A linear motor's core, a bonded stack of thin steel sheets 50 to 50.5 mm long, has to be held to its housing by screws from behind. The sheets can't be tapped, so a loose piece in a slot takes the threads. Design that piece; depths are from the core's back.
- The slot runs through the whole stack. It is 8.2 mm wide for the first 3 mm, then 14.6 mm wide for another 3.8 mm.
- One M4 screw at mid-length reaches 5.3 mm deep. Two M5 screws, 15 mm either side of it, reach 6.0 mm deep.
- The screws must press the core's back, and not this piece, against the housing.
- Magnetic pull on the core is about 1.8 kN, shared by four such pieces.
- The slot lies in the path of the core's magnetic flux.
- 1,200 a year.

Steel gives strong threads in little depth and also fills the slot with iron that carries flux, which aluminium or brass would not. The key is cut from bright flat S235 bar, 14 × 6 mm, rebated on both sides to a T, tapped and zinc plated.

The head is 14 × 3.5 mm and the neck 8 mm wide, so the key slides in with 0.1 mm at each side of the neck. The neck rises 2.5 mm in a slot lip of 3 mm. It therefore ends 0.5 mm below the core's back, and the screws clamp the core itself.

The magnetic pull puts 450 N on each key's two shoulders, 2.9 mm wide and 49 mm long, which is under 2 MPa on top of the screws' preload. The length of 49 mm keeps both ends inside even the shortest stack. The threads go right through, and the M5 screws engage 5.5 mm.

CAD program (CadQuery, mm):

```python
"""Core key. A T-bar through the stack; its shoulders lie on z = 0."""

import cadquery as cq

LEAD_IN = 0.3  # chamfer on the mouths of tapped and reamed holes
SHEETS, SHEET_THICK = 100, 0.5
STACK = SHEETS * SHEET_THICK  # with its bond lines, the core is stacked to this height or up to one sheet more; the count gives way
KEY_WIDTH = 14
KEY_HEIGHT = 6
KEY_NECK = 8
KEY_HEAD = 3.5
KEY_LENGTH, KEY_HOLES = STACK - 1, [-15, 15]

head = cq.Workplane("XY").rect(KEY_WIDTH, KEY_LENGTH).extrude(-KEY_HEAD)
neck = cq.Workplane("XY").rect(KEY_NECK, KEY_LENGTH).extrude(KEY_HEIGHT - KEY_HEAD)

key = (
    head.union(neck)
    .faces(">Z")
    .workplane(origin=(0, 0, 0))
    .pushPoints([(0, y) for y in KEY_HOLES])
    .hole(5)
    .faces(">Z")
    .workplane(origin=(0, 0, 0))
    .hole(4)
    .faces(">Z")
    .edges("%CIRCLE")
    .chamfer(LEAD_IN)
)

result = key
```
